People in the room look up at this panel: it closes the bottom of a ceiling hoist's head. Positions are from the strap's axis, x across and y along; heights from the panel's lower face.

- It lies flush in a rounded oblong recess of 201 × 309 mm, on a seat 2.5 mm up. Two screws go into the cover at y ±145.
- The strap, 38 mm wide along y, comes out of a guide with a slit 40 mm long, whose mouth is rounded by 6 mm and ends 32 mm up, and may slant by 10° along y. A sewn wedge, 32 × 16 mm, also passes upwards. Nothing may rub.
- A display board with holes at 53 × 27 mm sits centred at y −112. Its glass reaches 8.2 mm below the board, and is read through a clear pane of 65 × 36 × 1 mm.
- A switch neck of 10 mm passes at (75, 58), a cable grommet with a 7 mm groove at (72, 80).
- Flame-retardant, wiped clean; 500 a year.

A visible panel with a curved face, screw posts and a flush window suits moulding. PC-ABS V0 gives the flame rating, and a wall of 2.5 mm fills the recess.

The strap shapes the middle. A strap that slants by 10° lies against the slit's end, 20 mm out, and leaves the rounding about 37 mm up. In a flat panel it would reach 20 + 37 × tan 10°, about 27 mm from the axis, so the outlet would have to be larger. Instead the face is dished upwards by 16 mm inside a radius of 63 mm. At that height the strap's edge is only about 24 mm out, and a round hole of 49 mm clears it by about 0.7 mm. The wedge, 36 mm over its corners, passes too.

For the display, four posts rise to 11 mm, which leaves 0.3 mm between its glass and the panel. The pane is glued into a recess 1 mm deep, so it ends flush, over an opening of 44 × 20 mm.

All holes and posts point the way the mould opens, and the rim tapers inwards, so the tool needs no slides.

The model, in CadQuery:

```python
"""Underside."""

import math
import cadquery as cq

FULLNESS = 2.7
PANEL_A, PANEL_B, PANEL_T, PANEL_SCREW_Y = 100, 154, 2.5, 145
OUTLET_R, DISH_R, DISH_H = 24, 63, 16
WINDOW_Y, WINDOW_W, WINDOW_L, WINDOW_T = -112, 65, 36, 1
CORD_AT, CORD_HOLE, LEAD_AT = (75, 58), 10.2, (72, 80)
DISPLAY_HOLES, DISPLAY_Z = (53, 27), 11  # 0802 character module
DRAFT = 1


def sin(degrees):
    return math.sin(math.radians(degrees))


def cos(degrees):
    return math.cos(math.radians(degrees))


def grid(dx, dy):
    return [(x * dx / 2, y * dy / 2) for x in (-1, 1) for y in (-1, 1)]


def oblong(half_width, half_length, z=0):
    """The head's plan: between an ellipse and a rectangle."""
    swell = lambda v: math.copysign(abs(v) ** (2 / FULLNESS), round(v, 9)) * (abs(v) > 1e-9)
    points = [cq.Vector(half_width * swell(cos(k * 11.25)), half_length * swell(sin(k * 11.25)), z) for k in range(32)]
    return cq.Wire.assembleEdges([cq.Edge.makeSpline(points, periodic=True)])


def peg(d, height, draft=DRAFT):
    """A moulded boss or core pin from z = 0 up, d across at its tip."""
    return cq.Solid.makeCone(d / 2 + height * math.tan(math.radians(draft)), d / 2, height)


def dish(lift):
    """All that lies under the underside's dished face, raised by lift."""
    return (
        cq.Workplane("XZ")
        .spline(
            [(OUTLET_R, DISH_H + lift), (40 + lift / 4, 5 + lift), (DISH_R, lift)],
            tangents=[(1, -0.9), (1, 0)],
        )
        .lineTo(200, lift)
        .lineTo(200, -20)
        .lineTo(0, -20)
        .lineTo(0, DISH_H + lift)
        .lineTo(OUTLET_R, DISH_H + lift)
        .wire()
        .revolve(360, (0, 0, 0), (0, 1, 0))
    )


def window(width, length, radius, depth):
    """A round-cornered cutter for the display window, from z = 0 up."""
    return (
        cq.Workplane("XY", origin=(0, WINDOW_Y, 0))
        .rect(width, length)
        .extrude(depth)
        .edges("|Z")
        .fillet(radius)
    )


part = (
    cq.Workplane(obj=cq.Solid.makeLoft([oblong(PANEL_A, PANEL_B), oblong(PANEL_A - 1, PANEL_B - 1, 30)], True))
    .intersect(dish(PANEL_T))
    .cut(dish(0))
    .cut(cq.Workplane("XY").circle(OUTLET_R + 0.5).extrude(50, both=True))
)

pegs = (
    cq.Workplane("XY", origin=(0, WINDOW_Y, PANEL_T))
    .pushPoints(grid(*DISPLAY_HOLES))
    .eachpoint(lambda loc: peg(4.6, DISPLAY_Z - PANEL_T).moved(loc))
)
peg_holes = (
    cq.Workplane("XY", origin=(0, WINDOW_Y, DISPLAY_Z))
    .pushPoints(grid(*DISPLAY_HOLES))
    .circle(1.7 / 2)
    .extrude(-6)
)
part = part.union(pegs).cut(peg_holes)

part = part.cut(window(WINDOW_W + 0.4, WINDOW_L + 0.4, 4.2, WINDOW_T))
part = part.cut(window(44, 20, 2, PANEL_T))

for d, places in ((CORD_HOLE, [CORD_AT]), (7, [LEAD_AT]), (3.2, [(0, -PANEL_SCREW_Y), (0, PANEL_SCREW_Y)])):
    part = part.cut(cq.Workplane("XY").pushPoints(places).circle(d / 2).extrude(50, both=True))

result = part
```
